We need 2.48 million of these a year: the toothed sheet of a stepper motor's rotor. Sheets are stacked into eight packs, 15.5 mm high, with a ring magnet (58 outside, 25.2 bore) between the two packs of each pair. Those two packs must stand exactly half a tooth pitch apart.

Around it is a stator bore of 62.3 mm with teeth 1.6 mm wide at a 7.2° pitch; the gap is 0.15 mm. The shaft is 24.94 mm, with one slot 5 mm wide and 1.8 mm deep along it. All packs together pass 20 N m to that slot.

The budget allows one sheet shape only. Assemblers must be unable to mistake which way up a pack lies. Teeth may be ground once the packs are on the shaft.

One shape has to give two tooth positions. I put the driving tab a quarter pitch, 1.8°, off a tooth. Turn a pack over and its teeth move to the other side of the tab, 3.6° on, which is the half pitch asked for. The tab alone doesn't hold it exactly: 0.08 mm of play in the slot lets each pack turn 0.2° either way, so two can stand 0.4° out. A comb cut for both tooth positions must line up the packs while epoxy bonds them to the shaft.

The sheet is 0.5 mm electrical steel, stamped; 31 make a pack. Fifty grooves, 2.3 mm wide and 1.4 mm deep once ground, leave 1.6 mm teeth to match the stator's. The outside is ground to 62 mm on the shaft. A sheet stamped at that size would leave nothing to grind: with 0.06 mm of play on the shaft a pack can sit 0.03 mm off centre, and truing it would open the gap from 0.15 to 0.18 mm. So the die leaves 0.1 mm of stock on the radius and stamps 62.2 mm.

The tab is 4.92 mm wide and 1.5 mm high, so it clears the slot's floor. Each sheet passes 20 / 248 = 0.08 N m, about 7 N on the tab's flank, or some 11 MPa.

A 3 mm hole, 18 mm from the centre and square to the tab, lies on the tab's left one way up and on its right the other. In the assembly tray a pin takes the hole and a slotted post takes the tab, so a pack goes in only one way up; with the pin alone, a pack turned over and half round would fit too. The shaft takes a pack either way up, but the comb then doesn't fit, as the teeth stand 3.6° off.

CAD program (FreeCAD, mm):

```python
"""Rotor lamination. The driving tab lies a quarter pitch off a tooth: a pack that is turned over stands half a pitch on.

The hole lies left of the tab in an N pack and right of it in an S pack; a pin for the hole and a slotted post for the tab, in each tray, take the pack only that way up."""

import FreeCAD as App
import Part
from FreeCAD import Vector

SHEET = 0.5
ROTOR_D, ROTOR_BORE, ROTOR_TEETH = 62, 25, 50
TOOTH_PITCH = 360 / ROTOR_TEETH
GROOVE_W, GROOVE_H = 2.3, 1.4  # between the rotor's teeth
TAB_W, TAB_H = 5, 1.5
MARK_D, MARK_Y = 3, 18
TAB_PLAY = 0.08
stock = 0.1  # left on the radius, and ground off on the shaft down to ROTOR_D

lamination = Part.makeCylinder(ROTOR_D / 2 + stock, SHEET)

groove = Part.makeBox(2 * GROOVE_H, GROOVE_W, SHEET,
                      Vector(ROTOR_D / 2 - GROOVE_H, -GROOVE_W / 2, 0))
grooves = [groove.rotated(Vector(0, 0, 0), Vector(0, 0, 1), TOOTH_PITCH / 4 + i * TOOTH_PITCH)
           for i in range(ROTOR_TEETH)]
lamination = lamination.cut(grooves)

bore = Part.makeCylinder(ROTOR_BORE / 2, SHEET)
lamination = lamination.cut(bore)

tab_w = TAB_W - TAB_PLAY
tab = Part.makeBox(2 * TAB_H, tab_w, SHEET, Vector(ROTOR_BORE / 2 - TAB_H, -tab_w / 2, 0))
lamination = lamination.fuse(tab).removeSplitter()

mark = Part.makeCylinder(MARK_D / 2, SHEET, Vector(0, MARK_Y, 0))
lamination = lamination.cut(mark)

result = lamination
Part.show(result)
```
